On each side of a spherical roller bearing, 45 bore and 36 wide, a ring must hold the inner ring in the middle of a fork and give a lip seal its running surface; at two per robot, 4,000 are needed a year. A Ø45 pin passes through, and the clamped stack is 82 long. From the bearing's middle, the seal for a Ø55 shaft lies at 23 to 33, one fork ear begins at 38.5, and the clamping face lies at 41, in that ear's Ø50 counterbore on one side and on the pin's Ø50 shoulder on the other. Three M6 screws clamp the stack with about 45 kN, while the eye swings slowly in grease, with grit outside.

The stack leaves (82 - 36) / 2 = 23 for each ring. I turn it from alloy steel tube, as tube wastes little on a part with a Ø45.1 bore. The outside is Ø55 over the first 17, where the seal's lip runs. Turning alone would leave it soft and with a fine spiral, which grit wears and grease creeps along, so this length is then induction-hardened to at least 55 HRC and plunge-ground to Ra 0.2 to 0.8. The last 5 step down to Ø49.6, so that the nose enters the Ø50 counterbore and bears on its floor. Without the step the ring would strike the ear's face 2.5 too early.

On the other side the same nose meets the pin's shoulder, so one part serves both sides. The nose's end face has about 290 mm², so 45 kN press it with 155 MPa, which this steel bears. Its bore opens slightly at that end. A small chamfer at the bearing's end breaks the edge of the seal's surface. It is too small to lead the seal on: it starts at Ø54, and the free lip is only about Ø53.5 wide. A larger one would take the face below the Ø54 that the bearing's table asks for against its inner ring. So I have the ring put in first, on a mandrel of the pin's size through the bearing, and its seal pressed in after it, over the nose. The press holds the mandrel square to the eye, as the bearing alone would let it tip, and half a degree would move the ring's outer end by 0.3. There the bevel up to the Ø55 starts at Ø53, which is 0.25 inside the lip all round, and on the mandrel the ring sits less than 0.1 off centre. The drawing carries this order as a note.

The part in CadQuery (millimetres):

```python
"""Eye spacer. z = 0 is its face on the bearing, 18 from the bearing's middle; z runs outward to the nose."""

import cadquery as cq

PIN_STEP, EYE_STACK = 50, 82  # the pin's shoulder clamps spacers and bearing against a spot face in the inner ear

EYE_SPACER_L = (EYE_STACK - 36) / 2
# The ring goes in before its seal, which follows over the nose; the chamfer at z = 0 would catch the lip
EYE_SPACER = [
    (22.55, 0),
    (27, 0),
    (27.5, 0.5),
    (27.5, EYE_SPACER_L - 6),
    (26.5, EYE_SPACER_L - 5),
    (PIN_STEP / 2 - 0.2, EYE_SPACER_L - 5),
    (PIN_STEP / 2 - 0.2, EYE_SPACER_L),
    (22.85, EYE_SPACER_L),
    (22.55, EYE_SPACER_L - 0.3),
]

result = cq.Workplane("XZ").polyline(EYE_SPACER).close().revolve(360, (0, 0, 0), (0, 1, 0))
```
